Background: a robot's drive wheel comes up through an opening in its base plate, right beside circuit boards. Water and grit from the tyre must not reach them. One design has to fit both wheels, turned half round.

From the plate's top, over the wheel's middle:
- Tyre 165 mm in diameter, 45 wide; axle 9.5 mm below the plate's top, moving 15 up and 10 down, and up to 2 mm rearward.
- A brake 94 mm in diameter sits on the axle on the inboard side and moves with it. It needs a way out through that side.
- Opening in the plate: 52 x 180 mm. For the brake it runs on inboard, 108 mm long, out to 49 mm from the wheel's middle, and from there 70 mm long for the shaft and its clamp, out to 114 mm.
- M4 threads in the plate 105 mm ahead and behind.
- Free height 102 mm; posts stand 44 mm outboard. Inboard, harness clamps reach to 26.5 mm from the wheel's middle, 66 to 74 mm ahead and behind, and 51 to 85 mm up.
- No load but its own weight and shaking.
- 2,000 a year.

The guard only has to stop spray, so a 2 mm ABS hood is enough, and 2,000 a year justify a mould. It draws straight up, with 1 degree of taper on the sides.

The hood is a half drum of 97 mm radius, centred 2 mm below the plate's top. That is above the resting axle, because the wheel rises further than it drops. With the wheel right up, the tyre's top stands at 88 mm and the hood's inside at 93, so just under 5 mm remains once the wheel has also shifted rearward. At the plate it is 56 mm wide outside and clears the tyre by 3.5 mm a side. The upper edges are rounded at 14 mm, following the tyre's crown. The rounding also takes the hood past the harness clamps, but by only 0.2 mm, which is less than the play in the screw holes. The harness's designer is asked to set the clamps and their leads 5 mm higher, which leaves over 1.5 mm.

The inboard side has a round cut-out of 59 mm radius. The brake at the top of its travel comes within about 4 mm of it. Lower down, the brake leaves a bare cut-out open: the gap above it is 57 - 37.5 = 19.5 mm at rest and 29.5 mm with the wheel right down, enough to let spray through to the boards. So an apron of 1 mm neoprene is glued round the cut-out on the outer face, on a margin of 10 mm, and slit into fingers 38 mm long, which lie inboard on the brake and follow it. With the wheel right down, 38 - 29.5 = 8.5 mm of the top ones still lies on the brake. The brake's lead comes out between two fingers. They are drawn flat, as they are cut; the fitter lays them inboard over the brake as the guard goes down. The plate's own opening also stays open outside the hood, by up to 12 mm ahead of the brake and behind it, and round the shaft's clamp, with 28 mm between clamp and brake. The plate's designer is asked for a lip of the same sheet in all these places, reaching to the brake and the clamp, and slit along the shaft so that it can move. It is glued to the plate's underside on a margin of 8 mm, because a stop of the suspension lands on the top. The model below has the hood, its feet and the apron; the lip and the clamps belong to the plate and the harness. A flat foot at each end takes one M4 screw. The shape is the same fore and aft, so half a turn makes it fit the other wheel.

The model, in CadQuery:

```python
"""Wheel guard. Keeps what the tyre throws off the boards; the brake passes through its side toward -x."""

import math
import cadquery as cq

BASE_Z = 86
BASE_T = 6
DECK_Z = BASE_Z + BASE_T
WHEEL_D = 165
GUARD_R, GUARD_W, GUARD_WALL, GUARD_ROUND = 97, 56, 2, 14  # hoods over the drive wheels
GUARD_Z, GUARD_BRAKE_R = 90, 59  # centred above the axle, to clear the wheel's travel
GUARD_DRAFT, GUARD_SCREWS, GUARD_FOOT = 1, 210, 16
APRON_T, APRON_LAND, APRON_FINGER, APRON_SLITS = 1, 10, 38, 24  # neoprene: thickness, glued margin, length of its fingers, slits to a full circle
CLEAR = {3: 3.4, 4: 4.5, 5: 5.5, 6: 6.6}  # clearance holes


def above_deck():
    """The space over the deck, to trim parts to."""
    return cq.Workplane("XY").box(2 * WHEEL_D, 2 * WHEEL_D, WHEEL_D, centered=(True, True, False))


def wheel_hood(inset):
    """All that a wheel guard encloses, less inset all round; z = 0 is the deck, and x = 0 the wheel's middle."""
    half = GUARD_W / 2 - inset
    spread = WHEEL_D * math.tan(math.radians(GUARD_DRAFT))
    sides = (
        cq.Workplane("XZ", origin=(0, WHEEL_D, 0))
        .polyline([
            (-half - spread, -WHEEL_D),
            (half + spread, -WHEEL_D),
            (half - spread, WHEEL_D),
            (-half + spread, WHEEL_D),
        ])
        .close()
        .extrude(2 * WHEEL_D)
    )
    return (
        cq.Workplane("XY")
        .cylinder(2 * GUARD_W, GUARD_R - inset)
        .rotate((0, 0, 0), (0, 1, 0), 90)
        .translate((0, 0, GUARD_Z - DECK_Z))
        .intersect(sides)
        .edges("%ELLIPSE")
        .fillet(GUARD_ROUND - inset)
        .intersect(above_deck())
    )


def brake_apron():
    """Closes the cut-out above the brake; drawn flat on the hood's outer face, before the brake bends its fingers inboard."""
    lean = math.radians(GUARD_DRAFT)
    face = cq.Workplane(
        cq.Plane(origin=(-GUARD_W / 2, 0, 0), xDir=(0, -1, 0), normal=(-math.cos(lean), 0, math.sin(lean)))
    ).center(0, GUARD_Z - DECK_Z)
    slits = (
        face.polarArray(GUARD_BRAKE_R - 1 - APRON_FINGER / 2, 0, 360, APRON_SLITS)  # the slits end 1 mm inside the cut-out's edge
        .rect(APRON_FINGER, 0.5)
        .extrude(APRON_T, combine=False)
    )
    return (
        cq.Workplane(face.plane)
        .circle(GUARD_BRAKE_R + APRON_LAND)
        .circle(GUARD_BRAKE_R - APRON_FINGER)
        .extrude(APRON_T)
        .cut(slits)
        .intersect(above_deck())
    )


brake_opening = (
    cq.Workplane("YZ", origin=(0, 0, GUARD_Z - DECK_Z))
    .circle(GUARD_BRAKE_R)
    .extrude(-GUARD_W)
)

guard = (
    cq.Workplane("XY")
    .slot2D(GUARD_SCREWS + GUARD_FOOT, GUARD_FOOT, 90)
    .pushPoints([(0, -GUARD_SCREWS / 2), (0, GUARD_SCREWS / 2)])
    .circle(CLEAR[4] / 2)
    .extrude(GUARD_WALL)
    .union(wheel_hood(0))
    .cut(wheel_hood(GUARD_WALL))
    .cut(brake_opening)
    .union(brake_apron())  # glued on, and drawn as one with the hood; leave it out for the mould
)

result = guard
```
